We need a plate to close the right-hand gear train of a card shuffler and hold the free ends of three pins; 200,000 a year. x is from the machine's middle, heights from the table, depth forward from the motor's face.

The pins are 2 mm steel, pressed into an ABS case behind, and end at depth 23: roller (44.5, 63.6), reduction gear (56.6, 42.9), kicker (74.3, 55.3). Their wheels end at depths 20, 12.5 and 17.5. The roller's height matters most. The kicker's pin carries a card stack of about 1 N and 6 N from its teeth. Pin spacings may differ by 0.19 mm between case and plate.

The case offers pillars at depth 19, at (40.5, 28.7), (94.4, 31) and (94.4, 65), for 2.2 x 6.5 screws with heads 4.2 x 1.8. Battery tags stand from depth 23.8 near x 38 and 95, up to height 35. A battery box lies below height 24.7, and its contacts' claws, folded over its roof under the plate, reach 25.0.

Three tight holes would not go over three pins whose spacing is 0.19 mm out. So only the roller's pin locates the plate, in a 2.05 mm hole. The kicker's pin enters a slot, 2.05 x 2.5 mm, that points at the roller: it gives 0.25 mm either way in length, sets the plate's angle, and its flank carries the stack. The teeth push within 20 degrees of the slot's length, so about 5.7 of their 6 N stays on the pin, which can lean in the case until the slot's end stops it. That shifts the gear by 0.2 mm at most, and its teeth mesh 1.2 mm deep. The reduction gear's pin has a 2.4 mm hole, with 0.2 mm all round. The screw holes are 2.6 mm, so the screws do not pull the plate off its pins.

Each hole starts with a 45 degree funnel, to find its pin. The pins enter in turn: the reduction gear's first, the kicker's 5 mm later and the roller's 2.5 mm after that. Bosses reach back to 0.2 mm from each wheel.

The plate is a 2 mm ABS moulding at depth 21 to 23, and starts at height 25.2, 0.2 mm above the claws on the battery box. The screws sit in cups that reach back to the pillars, so their heads stay below the outer face and clear of the tags.

CAD program (FreeCAD, mm):

```python
"""Right case plate, lying flat: x is from the machine's middle, y is the height and z the depth."""

import FreeCAD as App
import Part
from FreeCAD import Vector
from math import acos, atan2, cos, degrees, dist, radians, sin, tan

WALL = 2
DRAFT = 0.5
PLATFORM, SLOPE = (39, 69), 4.5
MODULE = 0.6
WHEEL_TEETH = 60
SMALL_TEETH = 24
KICKER_TEETH = 48
ROLLER_TEETH = 20
WHEEL_W = 3.5
SMALL_W = 4.5
SECTOR_W = 4
ROLLER_X = 44.5
ROLLER_RISE = 1.7
TYRE_R = 7.5
TYRE_W = 9
FLANGE_W = 1
KICKER_X = 74.3
KICKER_RISE = 1.5
KICKER_R = 18
AXLE_L = 24
AXLE_START = -1
HUB_D = 4.6
COLLAR = 0.5
END_PLAY = 0.2
SLIP_SOCKET = 2.05
FUNNEL = 0.6
SLOT_L, LOOSE_SOCKET, PLATE_CLEAR = 2.5, 2.4, 2.6  # they take up 0.2 either way between the case's pitches and the plate's
ROLLER_DEPTH, WHEEL_DEPTH, KICKER_DEPTH = 9.5, 4, 13
CASE_DEPTH = 21
CASE_X = (37, 98)
CASE_TOP = (66.4, 69)
PLATE_BOTTOM = 25.2
SPACERS, SPACER_TOP, CUP_D, CUP_BORE = ((40.5, 28.7), (94.4, 31), (94.4, 65)), CASE_DEPTH - WALL, 6.7, 4.6


def lean(height, angle):
    return height * tan(radians(angle))


def platform(x):
    return PLATFORM[1] + lean(x - PLATFORM[0], SLOPE)


def polar(radius, angle, centre=(0, 0)):
    return centre[0] + radius * cos(radians(angle)), centre[1] + radius * sin(radians(angle))


def bearing(a, b):
    return degrees(atan2(b[1] - a[1], b[0] - a[0]))


def centres(teeth, other):
    return MODULE * (teeth + other) / 2


ROLLER = (ROLLER_X, platform(ROLLER_X) + ROLLER_RISE - TYRE_R)
KICKER = (KICKER_X, platform(KICKER_X) + KICKER_RISE - KICKER_R)
TO_ROLLER, TO_KICKER, APART = centres(WHEEL_TEETH, ROLLER_TEETH), centres(SMALL_TEETH, KICKER_TEETH), dist(ROLLER, KICKER)
WHEEL = polar(TO_ROLLER, bearing(ROLLER, KICKER) - degrees(acos((TO_ROLLER**2 + APART**2 - TO_KICKER**2) / (2 * TO_ROLLER * APART))), ROLLER)
AXLES = (  # each with the depth to which its wheel runs
    (ROLLER, ROLLER_DEPTH + TYRE_W + FLANGE_W + COLLAR),
    (WHEEL, WHEEL_DEPTH + WHEEL_W + SMALL_W + COLLAR),
    (KICKER, KICKER_DEPTH + SECTOR_W + COLLAR))
UP = Vector(0, 0, 1)


def peg(d, z0, z1, draft=1):
    """A round boss or core that has this diameter at its tip, z1, and widens toward z0."""
    height = abs(z1 - z0)
    return Part.makeCone(d / 2 + lean(height, draft), d / 2, height, Vector(0, 0, z0), Vector(0, 0, z1 - z0))


def slip_socket(length, width, mouth, end):
    """A funnel, then a blind hole for an axle's free end; longer than wide, it is a slot along x."""
    cores = []
    for depth, draft in ((FUNNEL, 45), (end - mouth, DRAFT)):
        r0, r1 = width / 2 + lean(depth, draft), width / 2
        if length > width:
            x, top = (length - width) / 2, mouth + depth
            section = Part.makePolygon([
                Vector(-x, -r0, mouth), Vector(-x, r0, mouth), Vector(-x, r1, top), Vector(-x, -r1, top), Vector(-x, -r0, mouth)])
            middle = Part.Face(section).extrude(Vector(2 * x, 0, 0))
            half = Part.makeCone(r0, r1, depth, Vector(0, 0, mouth), UP, 180)
            ends = [half.rotated(Vector(), UP, turn).translated(Vector(shift, 0, 0)) for turn, shift in ((-90, x), (90, -x))]
            cores.append(middle.multiFuse(ends).removeSplitter())
        else:
            cores.append(Part.makeCone(r0, r1, depth, Vector(0, 0, mouth), UP))
    return cores[0].fuse(cores[1])


# The plate that closes the right gear case: funnels find the axles, and cups sink the screws' heads clear of the tags
# The roller's axle locates it, the kicker's sets its angle in a slot that points at the roller, and the wheel's has room all round
face, axle_end = CASE_DEPTH + WALL, AXLE_START + AXLE_L + 0.6
sockets = (SLIP_SOCKET, SLIP_SOCKET), (LOOSE_SOCKET, LOOSE_SOCKET), (SLOT_L, SLIP_SOCKET)
left, right = CASE_X
corners = (left, PLATE_BOTTOM), (right, PLATE_BOTTOM), (right, CASE_TOP[1]), (left, CASE_TOP[0]), (left, PLATE_BOTTOM)
outline = Part.makePolygon([Vector(x, y, CASE_DEPTH) for x, y in corners])
plate = Part.Face(outline).extrude(Vector(0, 0, WALL))
upper_corners = [e for e in plate.Edges if e.BoundBox.ZLength > WALL / 2 and e.BoundBox.YMin > PLATE_BOTTOM + 1]
plate = plate.makeFillet(3, upper_corners)

for (at, depth), size in zip(AXLES, sockets):
    mouth = depth + END_PLAY
    place = Vector(*at, 0)
    socket = slip_socket(*size, mouth, axle_end).rotated(Vector(), UP, bearing(ROLLER, KICKER))
    plate = (
        plate.fuse(peg(HUB_D, CASE_DEPTH, mouth).translated(place))
        .fuse(peg(HUB_D, face, axle_end + 1.2).translated(place))
        .cut(socket.translated(place))
    )
for at in SPACERS:
    place = Vector(*at, 0)
    plate = (
        plate.fuse(peg(CUP_D, CASE_DEPTH, SPACER_TOP).translated(place))
        .cut(peg(CUP_BORE, face, CASE_DEPTH).translated(place))
        .cut(Part.makeCylinder(PLATE_CLEAR / 2, face, place))
    )

result = plate.removeSplitter()
Part.show(result)
```
